We need 480 housings a year for the wheels of a rail cart, one on each side of every wheel. Datums are the axle's centre and the wheel's middle. The bearing is 125 mm outside and 31 mm wide, its near face 76 mm from the wheel's middle; it must be free to move 2 mm either way, or be held by 2 mm rings. A seal, 110 mm outside and 12 mm wide, goes on the wheel side, round a 90 mm axle shoulder or spacer, and a removable cover closes the other. The wheel's hub reaches 52 mm. Overhead is a flat frame seat, 450 mm long, from 57 to 133 mm out, its face 97 mm above the centre; about 2 mm of shims go between. Nothing may hang lower than 100 mm below the centre. The load is 21 kN upward, with up to 10 kN sideways. Fitters must be able to shift the housing 2 mm in any direction.

With the seat overhead, I put the foot on top of the barrel. The 21 kN then presses foot against seat, and the bolts have to stop it sliding and tipping. Four M16 at 200 N m clamp with about 60 kN each, which at a friction of 0.15 grips with 36 kN against 10. Those 10 kN, 97 mm below the seat, tip the foot with 970 N m; the clamp, 27 mm from the foot's edge, holds about 6,500. Their holes are 20 mm, which gives the 2 mm of shift.

The foot is 360 mm long and 28 mm thick, its sole 95 mm above the centre. The bolts stand 116 and 156 mm out, so that their spotfaces clear the barrel's fillets.

The barrel has a radius of 88 mm, which leaves about 25 mm round the bearing. From the wheel side the bore steps from a 96 mm lip to the 110 mm seal seat, then to 125 mm from 74 mm outward: the bearing's place plus its float. Four M8 holes take the cover.

Cast steel in sand, with 1° of draft, forms barrel and foot together. The sole, the foot's ends, the faces at both ends of the bore, the spotfaces and the bores are machined.

The model, in FreeCAD:

```python
"""Bearing housing."""

import math

import FreeCAD as App
import Part
from FreeCAD import Vector

SIDES = (-1, 1)
FRONT = Vector(0, -1, 0)
PITCH = {3: 0.5, 4: 0.7, 5: 0.8, 6: 1, 8: 1.25, 10: 1.5, 12: 1.75, 16: 2}  # ISO 261 coarse threads
TAP_DRILL = {3: 2.5, 4: 3.3, 5: 4.2, 6: 5, 8: 6.8, 10: 8.5, 12: 10.2, 16: 14}
WHEEL_BEARING = (70, 125, 31)  # ISO 15 spherical roller bearing 22214: bore, outside, width
WHEEL_BEARING_AT = 76
FLOAT = 2
HOUSING_SEAL = (90, 110, 12)
HOUSING_FROM, HOUSING_TO, HOUSING_R, HOUSING_H, HOUSING_LIP, SEAL_SEAT_AT = 57, 113, 88, 95, 96, 61.5
FOOT_L, FOOT_T, FOOT_FILLET, FOOT_BOLT_AT, FOOT_BOLTS, FOOT_SPOT_D, FOOT_SPOT = 360, 28, 10, 86, (-156, -116, 116, 156), 34, 3
FOOT_HOLE = 20
DRAFT = 1
CAST_STOCK = 3
COVER_PCD = 148
COVER_TAP = 18
COVER_BOLTS = [(i * COVER_PCD / 2 * math.cos(math.radians(45)), j * COVER_PCD / 2 * math.sin(math.radians(45))) for i in SIDES for j in SIDES]


def half_section(points):
    """A turned outline, given as (diameter, z)."""
    corners = [Vector(d / 2, 0, z) for d, z in points]
    return Part.Face(Part.makePolygon(corners + corners[:1]))


def tapped_hole(d, depth):
    """A blind tapped hole below z = 0, drilled three pitches past its thread."""
    core, floor = TAP_DRILL[d], -depth - 3 * PITCH[d]
    profile = half_section([(0, 0), (d, 0), (d, -depth), (core, -depth), (core, floor), (0, floor - 0.3 * core)])
    return profile.revolve(Vector(0, 0, 0), Vector(0, 0, 1), 360)


def housing_outline(stock, z, inset):
    """Barrel and foot of the casting; the foot is on top, at +y."""
    barrel = HOUSING_R - inset
    back = HOUSING_H - FOOT_T + inset
    end = FOOT_L / 2 + stock - inset
    sole = HOUSING_H + stock - inset
    # centre and radius of the fillets between barrel and foot
    cx, cy = HOUSING_R + FOOT_FILLET, HOUSING_H - FOOT_T - FOOT_FILLET
    r = FOOT_FILLET + inset
    mx, my = cx - r * math.cos(math.radians(45)), cy + r * math.sin(math.radians(45))

    def line(a, b):
        return Part.LineSegment(Vector(*a, z), Vector(*b, z)).toShape()

    def arc(a, b, c):
        return Part.Arc(Vector(*a, z), Vector(*b, z), Vector(*c, z)).toShape()

    return Part.Wire([
        line((barrel, 0), (barrel, cy)),
        arc((barrel, cy), (mx, my), (cx, back)),
        line((cx, back), (end, back)),
        line((end, back), (end, sole)),
        line((end, sole), (-end, sole)),
        line((-end, sole), (-end, back)),
        line((-end, back), (-cx, back)),
        arc((-cx, back), (-mx, my), (-barrel, cy)),
        line((-barrel, cy), (-barrel, 0)),
        arc((-barrel, 0), (0, -barrel), (barrel, 0)),
    ])


HOUSING_SHOULDER = WHEEL_BEARING_AT - FLOAT
HOUSING_BORE = [(HOUSING_LIP, HOUSING_FROM), (HOUSING_LIP, SEAL_SEAT_AT), (HOUSING_SEAL[1], SEAL_SEAT_AT), (HOUSING_SEAL[1], HOUSING_SHOULDER - 1), (HOUSING_SEAL[1] + 2, HOUSING_SHOULDER),
                (WHEEL_BEARING[1], HOUSING_SHOULDER), (WHEEL_BEARING[1], HOUSING_TO - 1), (WHEEL_BEARING[1] + 2, HOUSING_TO)]

inset = (HOUSING_TO - HOUSING_FROM) * math.tan(math.radians(DRAFT))
housing = Part.makeLoft([housing_outline(CAST_STOCK, HOUSING_FROM, 0), housing_outline(CAST_STOCK, HOUSING_TO, inset)], True, True)
housing = housing.common(Part.makeBox(FOOT_L, FOOT_L, 2 * HOUSING_TO, Vector(-FOOT_L / 2, HOUSING_H - FOOT_L, 0)))  # milled sole and ends
bore = half_section([(0, HOUSING_FROM), *HOUSING_BORE, (0, HOUSING_TO)])
housing = housing.cut(bore.revolve(Vector(0, 0, 0), Vector(0, 0, 1), 360))
for x, y in COVER_BOLTS:
    housing = housing.cut(tapped_hole(8, COVER_TAP).translated(Vector(x, y, HOUSING_TO)))
for x in FOOT_BOLTS:
    seat = Vector(x, HOUSING_H - FOOT_T + FOOT_SPOT, FOOT_BOLT_AT)
    housing = housing.cut(Part.makeCylinder(FOOT_SPOT_D / 2, 2 * FOOT_FILLET, seat, FRONT))
    housing = housing.cut(Part.makeCylinder(FOOT_HOLE / 2, FOOT_T, seat, -FRONT))

result = housing
Part.show(result)
```
